An FPV camera hangs between two posts in a drone's nose, and this part joins it to one of them. Datum: the middle of the post, which is 5 mm across and stands 30 mm high between two plates.

The camera's flat side is 5.75 mm inward of the post's axis. Its pivot is 9.5 mm behind the post at mid-height: an M2 thread 4.5 mm deep, for a screw 6 mm long. The pilot sets the tilt by hand between 30° down and 35° up, and it must stay there in flight with no other lock. Motor vibration should reach the picture as little as possible.

The other side of the camera needs the mirror image, and I would like to pay for one tool only. 4,000 pieces a year.

Friction has to hold the tilt and vibration has to be damped, so the part is soft: TPU, injection-moulded.

A cheek 2.5 mm thick lies flat on the camera's side. The M2 screw passes through a 2.2 mm hole and squeezes the cheek, which gives the friction. Of its 6 mm, 3.5 mm is left for the camera's thread.

Two rings hold the post, one at each end of its 30 mm, so the bracket cannot rock up and down. Each is 8.5 mm across and 5.5 mm high. Their bore is 4.8 mm, 0.2 mm under the post, so they grip without a screw. The cheek is full height beside the post and tapers to a 4.5 mm radius round the pivot.

Everything is symmetrical about mid-height. Turned upside down, the same piece fits the other side, so one mould is enough.

CAD program (CadQuery, mm):

```python
"""Camera bracket. The right one, about the middle of its standoff; upside down, it is the left one."""

import math
import cadquery as cq

M2_CLEAR = 2.2
LONG_POST = 30
POST_D = 5
POST_X = 15.25
NOSE_Y = -32
CAMERA_W = 19
CAMERA_Y = -22.5
SOFT_GRIP = 0.2  # TPU on what it holds, on diameter
RING_D, RING_BORE, RING_H, CHEEK_T = 8.5, POST_D - SOFT_GRIP, 5.5, 2.5


def polar(radius, angle, about=(0, 0)):
    return about[0] + radius * math.cos(math.radians(angle)), about[1] + radius * math.sin(math.radians(angle))


def outline(workplane, circles):
    """The face inside a belt that runs anticlockwise round circles (x, y, radius); a negative radius is a hollow."""
    normals = []
    for (x0, y0, r0), (x1, y1, r1) in zip(circles, circles[1:] + circles[:1]):
        normals.append(math.degrees(math.atan2(y1 - y0, x1 - x0) - math.acos((r0 - r1) / math.hypot(x1 - x0, y1 - y0))))
    x, y, r = circles[0]
    belt = workplane.moveTo(*polar(r, normals[-1], (x, y)))
    for k, (x, y, r) in enumerate(circles):
        come, go, (*centre, next_r) = normals[k - 1], normals[k], circles[(k + 1) % len(circles)]
        turn = (go - come) % 360 if r > 0 else -((come - go) % 360)
        belt = belt.threePointArc(polar(r, come + turn / 2, (x, y)), polar(r, go, (x, y)))
        if k < len(circles) - 1:
            belt = belt.lineTo(*polar(next_r, go, centre))
    return belt.close()


def bracket_cheek(workplane):
    half = LONG_POST / 2
    return outline(
        workplane,
        [(0.5, 0.5 - half, 0.5), (4.5, 1 - half, 1), (CAMERA_Y - NOSE_Y, 0, 4.5), (4.5, half - 1, 1), (0.5, half - 0.5, 0.5)],
    )


cheek, pivot, half = CAMERA_W / 2 - POST_X, CAMERA_Y - NOSE_Y, LONG_POST / 2
part = (
    bracket_cheek(cq.Workplane("YZ", origin=(cheek, 0, 0)))
    .moveTo(pivot, 0)
    .circle(M2_CLEAR / 2)
    .extrude(CHEEK_T)
)
for z in (half - RING_H, -half):
    ring = (
        cq.Workplane("XY", origin=(0, 0, z))
        .circle(RING_D / 2)
        .extrude(RING_H)
        .moveTo(cheek / 2, RING_D / 4)
        .rect(-cheek, RING_D / 2)
        .extrude(RING_H)
    )
    part = part.union(ring)

result = part.cut(cq.Workplane("XY").circle(RING_BORE / 2).extrude(half, both=True))
```
